Each front wheel of a robotic mower turns on one of these, held across a plastic fork; with two wheels a mower, 60,000 are needed a year. Measured along the axle, the fork's legs are 48 mm apart inside and 54.4 mm over their outer faces, with 5.92 mm holes in line. The wheel between them is 46 mm wide with a 6.3 mm bore. One end must be secured by a standard DIN 6799 clip for a 5 mm groove, 0.7 mm thick, so that the wheel can be replaced. When the mower drops off a kerb, 160 N land on one wheel. It works in wet grass, soil and fertiliser.

Wet soil asks for stainless steel, and 60,000 a year make heading from 304 wire cheaper than turning: almost no metal is wasted.

The shank is 6 mm, a light press in the fork's holes, so the wheel turns on the pin and the pin does not wear the fork. With the load taken in the middle of a 51 mm span, 160 x 51 / 4 = 2,040 N mm bends it to 2,040 / 21.2 = 96 MPa, less than half the yield of soft 304.

A head of 10 x 2 mm stops one end. The clip's groove, 5 mm across and 0.8 mm wide, begins 55 mm from the head, which leaves about 0.6 mm of play over the fork. It is rolled in, so nothing has to be turned. Beyond it 3.4 mm of shank back the clip up, with a 0.5 mm chamfer that finds the holes. Overall length under the head is 59.2 mm.

CAD program (OpenSCAD, mm):

```openscad
// Caster axle. A headed pin: the head's underside lies on z = 0.

$fn = 96;

CASTER_W = 46;
FORK_T = 4;
CASTER_PIN_D = 6;
CASTER_PIN_HEAD = [10, 2];
AXLE_CLIP = [5, 11];
CLIP_T = 0.7;

LEG_X = CASTER_W / 2 + 0.6;
CASTER_PIN_L = 2 * (LEG_X + FORK_T) + 4;
AXLE_GROOVE = -2 * (LEG_X + FORK_T) + 0.2;

HEAD_ROUND = 0.5;
TIP_CHAMFER = 0.5;

module axle() {
    r = CASTER_PIN_D / 2;
    groove = AXLE_GROOVE;
    head_r = CASTER_PIN_HEAD[0] / 2;
    head_h = CASTER_PIN_HEAD[1];

    neck = [
        [r, groove],
        [AXLE_CLIP[0] / 2, groove],
        [AXLE_CLIP[0] / 2, groove - CLIP_T - 0.1],
        [r, groove - CLIP_T - 0.1]
    ];
    head_arc = [
        for (k = [0 : $fn / 4])
            let (a = 90 - k * 360 / $fn)
            [head_r - HEAD_ROUND + HEAD_ROUND * cos(a),
             head_h - HEAD_ROUND + HEAD_ROUND * sin(a)]
    ];

    rotate_extrude()
        polygon(concat(
            [[0, head_h]],
            head_arc,
            [[head_r, 0], [r, 0]],
            neck,
            [[r, TIP_CHAMFER - CASTER_PIN_L],
             [r - TIP_CHAMFER, -CASTER_PIN_L],
             [0, -CASTER_PIN_L]]
        ));
}

axle();
```
